- Keeps the inner rings of two ball bearings apart on the shaft of a drone's motor.
- Bearings: 12 x 24 x 6 mm; the facing sides of their inner rings are 15 mm apart. The inner rings are 15.8 mm across, with seals outside that.
- The outer rings are held apart by a tube of 21 mm bore, also 15 mm long.
- Shaft: 12 mm, with a 0.5 mm chamfer at its end. It is pushed in from above last, when bearings and spacer are already in the housing and out of sight.
- Load: up to 147 N along the shaft, at up to 4,400 rpm.
- Sealed from dirt by the bearings.
- 8,000 pieces a year.

Assembly shapes this ring more than load does. Loose in a 21 mm bore, a plain ring could slip 3 mm sideways and block the shaft. A belly 20.4 mm across and 1.5 mm thick, halfway along, limits the slip to 0.3 mm. The shaft's 0.5 mm chamfer then finds the bore and centres the ring.

The bore is 12.1 mm, an easy slide on the shaft. The ends are 15 mm across, so they press on the inner rings only and stay off the seals. They bear on 62 mm², and 147 N gives 2.4 MPa, which aluminium takes easily.

The length is 15 mm, equal to the outer tube's, so the bearings' inner and outer rings are not pushed out of line along the shaft.

It is turned from 6061-T6 tube, from both ends up to the belly, and tumbled to remove burrs. It needs no coating behind the sealed bearings.

The part in CadQuery (millimetres):

```python
"""Inner spacer."""

import cadquery as cq

BEARING = (12, 24, 6)  # 6901
BEARING_Z = (6, 27)
SPACER_L = BEARING_Z[1] - BEARING_Z[0] - BEARING[2]
OUTER_SPACER, INNER_SPACER = (BEARING[1] - 3, BEARING[1] - 0.2), (BEARING[0] + 0.1, 15)  # bore and outside
SPACER_BELLY = (OUTER_SPACER[0] - 0.6, 1.5)  # keeps the inner spacer's bore in line, so that the shaft can enter


def make_ring(bore, outside, height):
    return cq.Workplane("XY").circle(outside / 2).circle(bore / 2).extrude(height)


spacer = make_ring(*INNER_SPACER, SPACER_L).union(
    make_ring(INNER_SPACER[0], *SPACER_BELLY).translate((0, 0, (SPACER_L - SPACER_BELLY[1]) / 2))
)

result = spacer
```
